Pasta stands on this plate while it cooks, and the plate carries it when the basket is lifted.

1. It closes the lower end of a thin stainless wall, 278.8 x 143.8 mm inside with 14.4 mm corner radii, and is joined to it all round.
2. Load: 30 N of drained pasta, spread over the plate, with only the wall holding it up.
3. Dry spaghetti 1.7 mm thick stands on it on end and must not fall through.
4. Water must drain through it as the basket comes up.
5. In the tank it rests on a slotted support 236 mm wide.
6. Boiling salted water, rinsed after service.
7. 2,000 a year.

Spaghetti on end sets the hole: 1.5 mm, against sticks of 1.7 mm. At a 4 mm pitch in staggered rows, 64 by 32, that gives 2,048 holes. Punching them in groups with a cluster tool is far quicker than cutting each one by laser.

The plate is 0.61 mm 304, cut to the wall's inside. Spread over 40,000 mm², the 30 N is 0.00075 N/mm². For a strip across the 144 mm span, 0.75 x 0.00075 x 144² / 0.61² gives 31 MPa, or about 50 MPa with the holes taken off. That leaves plenty for water still draining.

A plain margin of 8.7 mm or more runs round the field, so the weld to the wall meets solid sheet. The price of the fine holes is that only 11 % of the field is open, and the basket needs a moment to drain.

The part in CadQuery (millimetres):

```python
"""Large basket bottom."""

import cadquery as cq

MESH = 0.61
LARGE = (280, 145, 180, 15, 5)
BOTTOM_PERF = 1.5, 4  # hole and pitch: finer than the dry spaghetti that stands on it
PERF_MARGIN = 1.5
CLUSTER = 4, 4  # the holes come in groups of so many columns and rows


def perf_count(length, pitch):
    """How many holes fit along a length, in whole groups."""
    return int((length - 2 * PERF_MARGIN) / pitch / CLUSTER[0]) * CLUSTER[0]


def perforated(outline, d, p, columns, rows):
    """A sheet with a staggered field of holes."""
    holes = [
        ((i + j % 2 / 2 - columns / 2 + 0.25) * p, (j - rows / 2 + 0.5) * p)
        for i in range(columns)
        for j in range(rows)
    ]
    return outline.pushPoints(holes).circle(d / 2).extrude(MESH)


def bottom_field(width, depth):
    return [perf_count(length - 8, BOTTOM_PERF[1]) for length in (width, depth)]


def basket_bottom(width, depth, _, r, __):
    outline = cq.Workplane("XY").rect(width - 2 * r, depth - 2 * r).offset2D(r - MESH)
    return perforated(outline, *BOTTOM_PERF, *bottom_field(width, depth))


result = basket_bottom(*LARGE)
```
